Between the spars of a small aircraft's wing, the upper skin is 1.4 mm polycarbonate, gently curved, and would ripple under 1.5 kPa of mean air load and at 60 °C in the sun. Design the layer that stiffens it from inside, in a bay 166 mm wide between the spars and 1,158 mm long between ribs. A 0.5 mm polyester sheet is bonded over its inner face, and a petrol bladder fills the room below, so every millimetre costs fuel. One piece must serve the left or the right wing; 80 a year.

The layer only has to hold two thin sheets apart, so rigid closed-cell foam is enough. At 3 mm it puts their middles 4.25 mm apart, glue included. By that distance, the panel becomes about thirty times as stiff as the bare skin. Each further millimetre would take 1,157 × 163 mm³, or 0.19 l, from the bladder.

The foam is laser-cut flat to about 1,157 × 163 mm and laid hot over a form, so that it takes the skin's curve and doesn't pull on the glue. It stays 1 mm or more clear of each spar and 0.5 mm clear of each rib, which lets it drop in without trimming.

Both ends are alike about the middle of the bay, so the same piece fits either wing. It has no holes or notches.

The part in FreeCAD (millimetres):

```python
"""Rear upper core."""

import math
import FreeCAD as App
import Part
from FreeCAD import Vector

BOND = 0.15  # glue line between skins and what they hold
WING_WALL = 1.4
FLAT_FROM = 0.62
ANGLE = 10.5
FULLNESS = (0.42, 0.22, 1.535, 0.42)
BREAK_X = 1374
ROOT_CHORD = 510
PLY = 6
SPAR_V = 153
SPAR_W = 30
REAR_SPAR_V = 342
REAR_SPAR_W = 16
CORE_T = 3
CORE_PLAY = 0.5
SHOE_X = 205
SHOE_T = 10


def tan(degrees):
    return math.tan(math.radians(degrees))


def sin(degrees):
    return math.sin(math.radians(degrees))


def cos(degrees):
    return math.cos(math.radians(degrees))


def spline(points):
    """A curve through the points, at even parameters from 0 to 1."""
    curve = Part.BSplineCurve()
    curve.interpolate(Points=points, Parameters=[k / (len(points) - 1) for k in range(len(points))])
    return curve


def nose(x, chord):
    """The round front of the upper half aerofoil."""
    a, b, c, d = FULLNESS
    y = FLAT_FROM * chord
    z = (chord - WING_WALL - y) * tan(ANGLE) + WING_WALL / cos(ANGLE)
    curve = Part.BezierCurve()
    curve.setPoles([
        Vector(x, 0, 0),
        Vector(x, 0, a * z),
        Vector(x, b * y, c * z),
        Vector(x, y - d * y, z + d * y * tan(ANGLE)),
        Vector(x, y, z),
    ])
    return spline([curve.value(k / 12) for k in range(13)])


def param_at_y(curve, y):
    """The parameter where the curve, which runs rearward, reaches y."""
    low, high = 0.0, 1.0
    for _ in range(50):
        middle = (low + high) / 2
        if curve.value(middle).y < y:
            low = middle
        else:
            high = middle
    return (low + high) / 2


TANK_X = (SHOE_X + SHOE_T / 2, BREAK_X - PLY)
CELL_L = TANK_X[1] - TANK_X[0] - 2 * CORE_PLAY
REAR_BAY = (SPAR_V + SPAR_W / 2, REAR_SPAR_V - REAR_SPAR_W / 2)


def layer_line(x, front, rear, count=12):
    """Points along the skin's outside from front to rear, each with the way that the skin runs there."""
    curve = nose(x, ROOT_CHORD)
    start = param_at_y(curve, front)
    corner = curve.value(1.0)
    flat_run = Vector(0, cos(ANGLE), -sin(ANGLE))
    curved = curve.length(start, 1.0)
    total = curved + (rear - corner.y) / cos(ANGLE)
    places = []
    for k in range(count + 1):
        distance = total * k / count
        if distance < curved:
            u = curve.parameterAtDistance(distance, start) if k else start
            at, run = curve.getD1(u)
            run.normalize()
        else:
            at, run = corner + flat_run * (distance - curved), flat_run
        places.append((at, run))
    return places


# About the middle of the bay, so that it serves in either wing
front = REAR_BAY[0] + 3 * CORE_PLAY - 0.5
rear = REAR_BAY[1] - 3 * CORE_PLAY - 0.5
inset = WING_WALL + BOND

places = layer_line(-CELL_L / 2, front, rear)
outer, inner = [
    spline([at + Vector(0, run.z, -run.y) * deep for at, run in places])
    for deep in (inset, inset + CORE_T)
]
section = Part.Wire([
    outer.toShape(),
    Part.LineSegment(outer.value(1.0), inner.value(1.0)).toShape(),
    inner.toShape(),
    Part.LineSegment(inner.value(0.0), outer.value(0.0)).toShape(),
])

result = Part.Face(section).extrude(Vector(CELL_L, 0, 0))
Part.show(result)
```
